- Job: landing gear for a 500 g four-rotor aircraft that lands on grass and tarmac, 0 to 40 °C.
- Datum: flat ground under the middle of the aircraft; x sideways, y aft, mm.
- It bolts to the flat underside of a plate 42 above the ground, by M3 screws at (±19, -54) and (±19, 57).
- A battery 34 wide hangs under the plate from y -43 to 43, its underside 15 above the ground. It is put in and taken out from below. Its socket hangs under the plate behind y 63.
- Worst load: 25 N in a level landing, shared by four supports.
- It must slide forward over grass without digging in.
- 1,500 a year.

Rails, legs and crosspieces can be one piece if they all release in one direction, and 1,500 a year carries a simple mould. I use PA6, which gives before it breaks.

Two bows cross under the plate, clear of the battery's ends, and come down to 5 mm rails 101 mm apart. The rails are 175 mm long, with noses turned up through 50 degrees so that they ride over grass.

Each bow is 12 x 3.2 mm, flat below, with sides bevelled by 15 degrees. The mould parts along that flat and the rails' widest lines, so no slides are needed. A leg takes 6.25 N at 31.5 mm from its screw: about 200 N mm, under 20 MPa across the hole. The legs flare to 19 mm where they meet the rails. The holes are 3.6 mm, to allow for shrinkage between screws 111 mm apart.

The part in build123d (millimetres):

```python
"""Skid."""

import math
from build123d import *

BOARD_Z = 42  # underside of the plate
SKID_X, SKID_YS = 19, (-54, 57)
RAIL_D, RAIL_X = 5, 50.5
RAIL_TAIL, RAIL_BEND, RAIL_BEND_R, RAIL_TURN = 70.5, -71.5, 40, 50
BOW_W, BOW_T, BOW_BEVEL, BOW_EDGE_R = 12, 3.2, 15, 1.2
KNEE_R, LEG_ANGLE, LEG_LEAN = 4, 57, 5
FLARE_L, FLARE_W = 9, 19
SKID_HOLE = 3.6
UP = (Align.CENTER, Align.CENTER, Align.MIN)


def sin(angle):
    return math.sin(math.radians(angle))


def cos(angle):
    return math.cos(math.radians(angle))


def tan(angle):
    return math.tan(math.radians(angle))


SKID_HOLES = [(x, y) for y in SKID_YS for x in (SKID_X, -SKID_X)]


def bow_section(plane, width):
    """Flat below, with bevelled sides and round upper edges."""
    with BuildSketch(plane, mode=Mode.PRIVATE) as section:
        Trapezoid(width, BOW_T, 90 - BOW_BEVEL, align=(Align.CENTER, Align.MIN))
        fillet(section.vertices().group_by(Axis.Y)[-1], BOW_EDGE_R)
    return section.sketch


BOW_Z = BOARD_Z - BOW_T
LEG_FOOT = ((2 * RAIL_X - RAIL_D) / 2, RAIL_D / 2)
KNEE_END_Z = BOW_Z - KNEE_R * (1 - cos(LEG_ANGLE))
KNEE_END = (LEG_FOOT[0] - (KNEE_END_Z - LEG_FOOT[1]) / tan(LEG_ANGLE), KNEE_END_Z)
KNEE_X = KNEE_END[0] - KNEE_R * sin(LEG_ANGLE)

r = RAIL_D / 2
leg_l = (KNEE_END_Z - r) / sin(LEG_ANGLE) + r * cos(LEG_ANGLE)
down = Vector(cos(LEG_ANGLE), -LEG_LEAN / leg_l, -sin(LEG_ANGLE))
with BuildPart() as skid:
    with BuildLine(Plane.YZ.offset(RAIL_X)) as rail:
        run = Line((RAIL_TAIL, r), (RAIL_BEND, r))
        JernArc(run @ 1, run % 1, RAIL_BEND_R, -RAIL_TURN)
    with BuildSketch(Plane((RAIL_X, RAIL_TAIL, r), x_dir=(1, 0, 0), z_dir=(0, -1, 0))):
        Circle(r)
    sweep(path=rail.line)
    fillet(skid.edges().filter_by(GeomType.CIRCLE).sort_by(Axis.Y)[-1], BOW_EDGE_R)
    with Locations(Plane(rail.line @ 1, x_dir=(1, 0, 0), z_dir=rail.line % 1)):
        Sphere(r, arc_size1=0, align=UP)
    for y in SKID_YS:
        crown = Plane((KNEE_X, y, BOW_Z), x_dir=(0, 1, 0), z_dir=(1, 0, 0))
        leg = Plane((KNEE_END[0], y, KNEE_END_Z), x_dir=(0, 1, 0), z_dir=(cos(LEG_ANGLE), 0, -sin(LEG_ANGLE)))
        extrude(bow_section(crown, BOW_W), amount=KNEE_X, dir=(-1, 0, 0))
        revolve(bow_section(crown, BOW_W), Axis((KNEE_X, y, BOW_Z - KNEE_R), (0, 1, 0)), LEG_ANGLE)
        extrude(bow_section(leg, BOW_W), amount=(down * (leg_l - FLARE_L)).length, dir=down)
        loft([bow_section(leg, BOW_W + (FLARE_W - BOW_W) * part**3).moved(Location(down * (leg_l - FLARE_L * (1 - part)))) for part in (0, 0.35, 0.7, 1)])
    mirror(about=Plane.YZ)
    with Locations(*[(x, y, BOARD_Z) for x, y in SKID_HOLES]):
        Hole(SKID_HOLE / 2, BOW_T)

result = skid.part
```
